- A loaded rack post leans forward on its base; this part stops it.
- Datum: the corner where the plane of the post's vertical front face meets the base runner's horizontal top. The post stands on a foot plate 4 mm thick, which reaches 30 mm ahead of that face and carries a bolt there, its head 11 mm above the runner.
- One M8 bolt enters the post's face 238 mm above the corner, and one enters the runner's top 238 mm ahead of it. Both lie on the common centreline, with threads already in the post and runner.
- The post's face is 35 wide and the runner's top 40. Stay within the runner's width: tools hang inboard and people pass outboard.
- Load: if the brace took the post's whole moment of 310 N m, about a point 100 mm behind the corner, it would carry 1.4 kN in compression.
- Coolant drips on it. It must come off with a spanner.
- 1000 a year.

Equal distances from the corner put the brace at 45°, with the same end twice. It is one piece of 2 mm S235, laser-cut, folded and powder-coated against the coolant: a channel 32 wide and 18 deep, with a flat tab at each end.

Its narrowest place, between the bend reliefs, is about 20 × 2 mm, where 1.4 kN gives 36 MPa direct. A flat strip 32 × 2 mm would buckle at about 460 N over 310 mm if its ends hinge.

The tabs are 36 long with the hole 18 mm from the bend, which leaves room for an M8 washer and a socket. The holes are 10 mm, to take up welding errors in the frame. A bolt at 20 N m clamps with about 12 kN, and friction then holds the 1 kN that runs along each face.

The side flanges are cut away at a slant near the tabs, so they clear the post and runner, and slots relieve the sheet where tab and flange bends meet.

The part in OpenSCAD (millimetres):

```openscad
// Brace, laid flat along x: flanges down, tabs rising at the ends.
// The origin is at mid-length on the web's upper face; the brief's corner lies 157 mm straight below it.

$fn = 96;
eps = 0.01;

SHEET = 2;
RELIEF_R = 1;
CORNER_R = 2;
NOTCH = 2 * SHEET + 1.2;  // a relief reaches past the bend
BOLT_HOLE = 10;
BRACE_L = 310;
BRACE_W = 32;
BRACE_D = 18;
BRACE_ANGLE = 45;
BRACE_TAB = 36;
BRACE_BOLT = 18;
BRACE_INSET = 8;

function polar(length, angle) = [length * cos(angle), length * sin(angle)];

function heading(a, b) = atan2(b.y - a.y, b.x - a.x);

// Arc at corner b of the line a-b-c, bent to radius r and shifted left by s.
function bend(a, b, c, r, s) =
    let (
        start = heading(a, b),
        turn = heading(b, c) - start,
        way = sign(turn),
        centre = b - polar(r * tan(abs(turn) / 2), start) + way * polar(r, start + 90),
        steps = ceil($fn * abs(turn) / 360)
    )
    [for (i = [0:steps]) centre - way * polar(r - way * s, start + turn * i / steps + 90)];

// One skin of a folded sheet, shifted left by s from its middle line.
function skin(points, r, s) =
    let (n = len(points))
    concat(
        [points[0] + polar(s, heading(points[0], points[1]) + 90)],
        [for (i = [1:n - 2]) each bend(points[i - 1], points[i], points[i + 1], r, s)],
        [points[n - 1] + polar(s, heading(points[n - 2], points[n - 1]) + 90)]
    );

// Section of a folded sheet, from the corners of its middle line.
module folded(points, t = SHEET) {
    left = skin(points, 1.5 * t, t / 2);
    right = skin(points, 1.5 * t, -t / 2);
    polygon(concat(left, [for (i = [len(right) - 1:-1:0]) right[i]]));
}

// Channel section by its outside sizes, legs down.
module channel(width, depth) {
    x = (width - SHEET) / 2;
    folded([[-x, -depth], [-x, -SHEET / 2], [x, -SHEET / 2], [x, -depth]]);
}

knee = [BRACE_L / 2, -SHEET / 2];
end = BRACE_L / 2 - BRACE_INSET;
bolt = knee + polar(BRACE_BOLT, BRACE_ANGLE);

module tab() {
    rotate([90, 0, 0])
        linear_extrude(BRACE_W, center = true)
            folded([[end, knee.y], knee, knee + polar(BRACE_TAB, BRACE_ANGLE)]);
}

// Slanted ends of the channel's legs.
module leg_cut() {
    rotate([90, 0, 0])
        linear_extrude(BRACE_W + 2, center = true)
            polygon([
                [end - (BRACE_D - NOTCH) - eps, -BRACE_D - eps],
                [end + eps, -BRACE_D - eps],
                [end + eps, -NOTCH + eps]
            ]);
}

// Waste outside the tab's rounded corners.
module corner_cut() {
    translate([knee.x, 0, knee.y])
        rotate([0, -BRACE_ANGLE, 0])
            linear_extrude(SHEET + 2 * eps, center = true)
                for (m = [0, 1])
                    mirror([0, m])
                        translate([BRACE_TAB - CORNER_R, BRACE_W / 2 - CORNER_R])
                            difference() {
                                square(CORNER_R + eps);
                                circle(CORNER_R);
                            }
}

// bend reliefs
module reliefs() {
    translate([0, 0, -SHEET - eps])
        linear_extrude(SHEET + 2 * eps)
            for (y = [-BRACE_W / 2, BRACE_W / 2])
                hull()
                    for (s = [-1, 1])
                        translate([end + RELIEF_R, y + s * NOTCH])
                            circle(RELIEF_R);
}

module bolt_hole() {
    translate([bolt.x, 0, bolt.y])
        rotate([0, -BRACE_ANGLE, 0])
            cylinder(r = BOLT_HOLE / 2, h = SHEET + 2 * eps, center = true);
}

module brace() {
    difference() {
        union() {
            rotate([90, 0, 90])
                linear_extrude(2 * end, center = true)
                    channel(BRACE_W, BRACE_D);
            for (m = [0, 1])
                mirror([m, 0, 0])
                    tab();
        }
        for (m = [0, 1])
            mirror([m, 0, 0]) {
                leg_cut();
                corner_cut();
                reliefs();
                bolt_hole();
            }
    }
}

brace();
```
